Design the pinion that drives a servo's output wheel. It meets the hardest tooth load in the box: 228 N at stall, at up to 200 rpm.

From the servo's base, in mm: the output wheel, case-hardened, 43 teeth, module 0.4, shift −0.5, spans z29 to z33 with its axis 11.2 away; the ratio is 43:13. A hardened steel wheel sits above at z33.4 to z35.9 and puts in 0.64 N m. Its hole is toothed to suit this pinion, ø5.56 across the tips and ø4.9 between them. Both turn on a fixed hardened pin, ø2.5.

Below, another gear's end face is at z28.8; above, the roof is at z36.2. A ø6.5 hub turns 9.3 away. Greased. The shop can't grind a bore this small. One per servo, 10,000 servos a year.

Both mating wheels are hardened and the load is 228 N, so the pinion is 42CrMo4, hardened right through. The bore can't be ground afterwards, so it is reamed first and the part is quenched in gas under vacuum, to keep it clean and round.

Thirteen teeth at module 0.4 with a shift of +0.5 suit the wheel at 11.2 mm. They give a ø4.6 root and 1.03 mm of wall over the bore.

The teeth are hobbed from end to end. Above z 33.4 they are cut down to ø5.6 and press into the upper wheel 0.04 tight, so the wheel drops on from above against the shoulder.

The bore is 0.03 over the pin before pressing. Plain ø4.5 lands at both ends take the thrust, and the length of 7.25 mm leaves 0.05 below and 0.1 above.

CAD program (CadQuery, mm):

```python
"""Third pinion."""

from math import acos, cos, pi, radians, sin, tan
import cadquery as cq

PINION_3 = (0.4, 13, 0.5)
PRESSURE_ANGLE, BACKLASH = 20, 0.015  # backlash off each gear's teeth


def tip_d(gear):
    module, teeth, shift = gear
    return module * (teeth + 2 + 2 * shift)


def root_d(gear):
    return tip_d(gear) - 4.5 * gear[0]


Z_MOTOR = 21.2
MIDDLE_PIN = (2.5, 17.8, Z_MOTOR)
PIN_RUN = 0.03
Z_PINION_3, Z_WHEEL_3 = (28.85, 36.1), (33.4, 35.9)
BORE_EDGE = 0.1
END_BEVEL, LAND_INSET = 0.25, 0.05  # a pinion's teeth fall back from a plain land, which is its thrust face
STUB_3 = (5.6, 4.9)


def level(z):
    return cq.Workplane("XY", origin=(0, 0, z))


def polar(r, angle):
    return r * cos(angle), r * sin(angle)


def gear_outline(plane, gear, over=0.0):
    """Involute spur teeth, the first on +X; over lengthens them past the blank that they are cut in."""
    module, teeth, shift = gear
    alpha = radians(PRESSURE_ANGLE)
    pitch_r, tip_r = module * teeth / 2, tip_d(gear) / 2
    base_r, root_r = pitch_r * cos(alpha), root_d(gear) / 2
    thickness = module * (pi / 2 + 2 * shift * tan(alpha)) - BACKLASH

    def half_angle(r):
        roll = acos(min(base_r / r, 1))
        return thickness / (2 * pitch_r) + tan(alpha) - alpha - tan(roll) + roll

    start_r, tip_r = max(root_r, base_r), tip_r + over
    mid_r = (start_r + tip_r) / 2
    step = 2 * pi / teeth

    outline = plane.moveTo(*polar(root_r, -half_angle(root_r)))
    for k in range(teeth):
        at = k * step
        if start_r > root_r:
            outline = outline.lineTo(*polar(start_r, at - half_angle(start_r)))
        outline = (
            outline
            .threePointArc(polar(mid_r, at - half_angle(mid_r)), polar(tip_r, at - half_angle(tip_r)))
            .threePointArc(polar(tip_r, at), polar(tip_r, at + half_angle(tip_r)))
            .threePointArc(polar(mid_r, at + half_angle(mid_r)), polar(start_r, at + half_angle(start_r)))
        )
        if start_r > root_r:
            outline = outline.lineTo(*polar(root_r, at + half_angle(root_r)))
        outline = outline.threePointArc(
            polar(root_r, at + step / 2), polar(root_r, at + step - half_angle(root_r))
        )
    return outline.close()


def turned(profile):
    """The solid of a half section given as (diameter, z) corners."""
    return (
        cq.Workplane("XZ")
        .polyline([(d / 2, z) for d, z in profile])
        .close()
        .revolve(360, (0, 0, 0), (0, 1, 0))
    )


def land_d(gear):
    return root_d(gear) - 2 * LAND_INSET


gear = PINION_3
stub = STUB_3
pin = MIDDLE_PIN
span = Z_PINION_3
z_shoulder = Z_WHEEL_3[0]

(z0, z1), e, b = span, END_BEVEL, BORE_EDGE
bore, land = pin[0] + PIN_RUN, land_d(gear)
d0, d1 = tip_d(gear), stub[0]

blank = turned([(bore, z0 + b), (bore + 2 * b, z0), (land, z0), (d0, z0 + e), (d0, z_shoulder),
                (d1, z_shoulder), (d1, z1 - e), (land, z1), (bore + 2 * b, z1), (bore, z1 - b)])
teeth = gear_outline(level(z0), gear, over=0.02).extrude(z1 - z0)

result = blank.intersect(teeth)
```
